A camera plate slides in a dovetail on its base and must be locked by hand, with the camera pointing anywhere down to vertical. Design the movable jaw that presses on the plate's flank.

Heights run down from the base's top face, and widths from the dovetail's centreline.

- The plate's dovetail is 40 mm wide at 7 mm depth, with 60° flanks.
- The jaw sits in a seat cut into the base's side. The seat's back wall is at 19.5 mm and its floor is 20 mm down. It's 39.7 mm long and open at the base's front end. The base's outer face is at 30 mm.
- An M4 hand screw passes through the jaw into the back wall, 12 mm down and 18.5 mm from the front end. Hand torque of 0.5 N m gives about 600 N.
- Hold 70 N along the dovetail, at a friction coefficient of 0.15.
- 20 a year, used outdoors.

If the jaw lay flat on the back wall, the screw would press it there and not on the plate. So it touches the wall only with a heel 1.5 mm high at its foot, and the rest stands 1.5 mm off. The screw then rocks it about the heel until its 60° flank meets the plate.

The screw acts about 7 mm above the heel and the flank about 16 mm above it. Of 600 N, some 260 N reach the plate sideways, or 300 N square to the flank. The opposite flank answers with the same. Friction holds 2 × 300 × 0.15 = 90 N, more than the 70 N needed.

The jaw is 32 mm long and 20 mm high, and ends level with the base's top and side. It's milled from 6061 aluminium with one profile along its length and 4.2 mm radii in its inner corners. A 4.5 mm hole gives the M4 screw room for the small tilt.

CAD program (build123d, mm):

```python
"""Plate jaw. The base's top face is z = -68 and its front end x = -34; the dovetail's centreline is y = 0. The jaw rocks on its heel, and its flank presses the camera plate into the dovetail."""

from math import radians, tan
from build123d import *

CLEAR = {2: 2.4, 2.5: 2.9, 3: 3.4, 4: 4.5, 5: 5.5, 6: 6.6}
DOVETAIL_ANGLE = 60
BASE, BASE_TOP, BASE_SLOT_Z, PLATE_DOVETAIL = (68, 60, 48), -68, -75, 40
BASE_LOCK = (-15.5, -80)
JAW_L, JAW_Y, JAW_Z, JAW_HEEL, JAW_R = 32, -19.5, -88, 1.5, 4.2  # length; back wall and floor of its seat; heel; inner radii
CUT = Mode.SUBTRACT
CENTRE = [(0, 0)]


def disc(d, z0, z1, at=CENTRE, on=Plane.XY, mode=Mode.ADD):
    with BuildSketch(on.offset(z0)) as sketch:
        with Locations(*at):
            Circle(d / 2)
    extrude(sketch.sketch, amount=z1 - z0, dir=on.z_dir, mode=mode)


def bore(d, z0, z1, at=CENTRE, on=Plane.XY):
    disc(d, z0, z1, at, on, CUT)


def side(y):
    """The plane at y that looks away from y = 0; on it, points are (x, z) at -y and (x, -z) at +y."""
    return Plane((0, y, 0), (1, 0, 0), (0, 1 if y > 0 else -1, 0))


def dovetail(wide, height):
    """The narrow width of a dovetail."""
    return wide - 2 * height / tan(radians(DOVETAIL_ANGLE))


outer, inner, slope = -BASE[1] / 2, JAW_Y - JAW_HEEL, tan(radians(DOVETAIL_ANGLE))
lip, root = -dovetail(PLATE_DOVETAIL, BASE_TOP - BASE_SLOT_Z) / 2, BASE_SLOT_Z + (inner + PLATE_DOVETAIL / 2) * slope
with BuildPart() as jaw:
    with BuildSketch(Plane.YZ.offset(BASE_LOCK[0] - JAW_L / 2)) as section:
        Polygon((outer, JAW_Z), (JAW_Y, JAW_Z), (JAW_Y, JAW_Z + JAW_HEEL), (inner, JAW_Z + JAW_HEEL * (1 + slope)), (inner, root), (lip, BASE_TOP), (outer, BASE_TOP), align=None)
        fillet(section.vertices().filter_by(lambda v: abs(v.X - inner) < 0.01), JAW_R)
    extrude(amount=JAW_L, dir=(1, 0, 0))
    bore(CLEAR[4], outer - JAW_Y, 0, [BASE_LOCK], side(outer))

result = jaw.part
```
